Between an incubator's hot chamber and its cool front frame there is a 16 mm gap to insulate. Two identical layers, one behind the other, fill it: 3,000 pieces a year.

From the centre of the chamber's mouth:

- The mouth is 560 x 600 mm with 70 mm corners. A silicone seal occupies the first 10 mm outside it.
- The chamber's flange measures 604 x 690 mm.
- The frame's opening is 604 x 644 mm with 92 mm corners.
- Stand-offs of 10 mm diameter cross the gap at 0 and ±250 mm sideways, 336 mm above and below. They carry the chamber, so the layers bear no load.
- At each side, other insulation starts 302.5 mm out. Above, the lid's flange starts at 355 mm.

While sterilising, the chamber is at 180 °C and the frame at an estimated 60 °C. People can touch the frame, which may reach 70 °C at most.

Steel against steel would carry the chamber's heat straight into a frame that people touch. With no load to bear, the filling needs no strength: ceramic fibre board, which stands 180 °C. Two layers in 16 mm make each 8 mm thick, cut flat by laser.

The inner edge is 580 x 620 mm with 80 mm corners, so it meets the seal all round. The outside is 604 x 704 mm. That fills the sides up to the neighbouring insulation, stands 7 mm past the chamber's flange above and below, and stays 3 mm under the lid's flange.

About 0.043 m² of the board lies against the frame. At 0.07 W/mK, with 120 K across 16 mm, it leaks 0.07 x 0.043 x 120 / 0.016 = 23 W.

Six 11 mm holes pass the stand-offs with 0.5 mm all round, so the board slips over them and isn't torn.

The model, in CadQuery:

```python
"""Thermal break."""

import cadquery as cq

SHEET = 1
ROOM_W = 560
ROOM_H = 600
ROOM_R = 70
ROOM_Z = 495
ROOM_FLANGE = (604, 690)
BREAK_T = 8
BREAK_CLEAR = 10
STAND_OFF_D = 10
AIR_GAP = 20
JACKET_W = ROOM_W + 2 * (AIR_GAP + 2 * SHEET)


def rounded_plate(width, height, radius):
    return (
        cq.Workplane("XY")
        .rect(width, height)
        .extrude(BREAK_T)
        .edges("|Z")
        .fillet(radius)
    )


STUD_AT = [(x, ROOM_Z + dz) for x in (-250, 0, 250) for dz in (-336, 336)]


def round_mouth(clear):
    return ROOM_W + 2 * clear, ROOM_H + 2 * clear, ROOM_R + clear


BREAK_SIZE = (JACKET_W, ROOM_FLANGE[1] + 14, 10)

result = (
    rounded_plate(*BREAK_SIZE)
    .cut(rounded_plate(*round_mouth(BREAK_CLEAR)))
    .faces(">Z")
    .workplane(origin=(0, 0, 0))
    .pushPoints([(x, z - ROOM_Z) for x, z in STUD_AT])
    .hole(STAND_OFF_D + 1)
)
```
